Flat belts carry flooring planks on a set of narrow conveyors, and one shaft drives several of them. This is the pulley that drives one belt.

- Belt: 32 mm wide, 4 mm thick, endless. Its underside must run 50 mm from the shaft's axis, level with a slide strip.
- Shaft: 25 mm, plain under the pulley, pushed through all pulleys in one go.
- On one side a fixed plate stands 20 mm from the belt's middle. The ends of two M14 bearing screws, 49.5 mm from the shaft's axis, stand 1 mm out of it toward the pulley. The other side is open.
- The belt must stay central without rubbing on edges.
- Torque: up to 34 N m, one fifth of the gear motor's peak.
- The fitter lines up each pulley along the shaft with a hexagon key.
- Dry hall with abrasive dust; 400 a year.

It is a round body with every face about one axis, so it is turned from 6061-T6 bar, light enough for a long shared shaft.

The rim is 100 mm in diameter and 36 mm wide: 2 mm more than the belt on each side, and 2 mm clear of the fixed plate, which leaves 1 mm to the screw ends. A crown keeps the belt central in place of flanges. The middle 20 mm is cylindrical, then the diameter falls by 1 mm toward each edge.

A 50 mm hub, 18 mm long, stands on the open side and holds a radial M8 set screw, so the pulley can be placed anywhere on the plain shaft. At 34 N m the screw must hold 2.7 kN at the shaft's surface; that grip is to be tested. Both ends of the 25 mm bore are chamfered to lead the shaft in.

The part in CadQuery (millimetres):

```python
"""Drive pulley."""

import cadquery as cq

IDLER_D = 100
NOSE_W = 36
CROWN = (1, 8)
CONVEYOR_SHAFT_D, PULLEY_HUB = 25, (50, 18)


def turned(profile):
    """A body of revolution about z, from corners (diameter, z)."""
    points = [(d / 2, z) for d, z in profile]
    return cq.Workplane("XZ").polyline(points).close().revolve(360, (0, 0), (0, 1))


hub, half, bore = PULLEY_HUB[0], NOSE_W / 2, CONVEYOR_SHAFT_D
top, rim = half + PULLEY_HUB[1], [(IDLER_D, half - CROWN[1]), (IDLER_D - CROWN[0], half - 1), (IDLER_D - CROWN[0] - 2, half)]
pulley = turned([(bore, 0.5 - half), (bore + 1, -half), *[(d, -z) for d, z in reversed(rim)], *rim, (hub, half), (hub, top - 1), (hub - 2, top), (bore + 1, top), (bore, top - 0.5)])
pulley = pulley.cut(
    cq.Workplane("YZ", origin=(0, 0, half + PULLEY_HUB[1] / 2)).circle(8 / 2).extrude(IDLER_D)
)

result = pulley
```
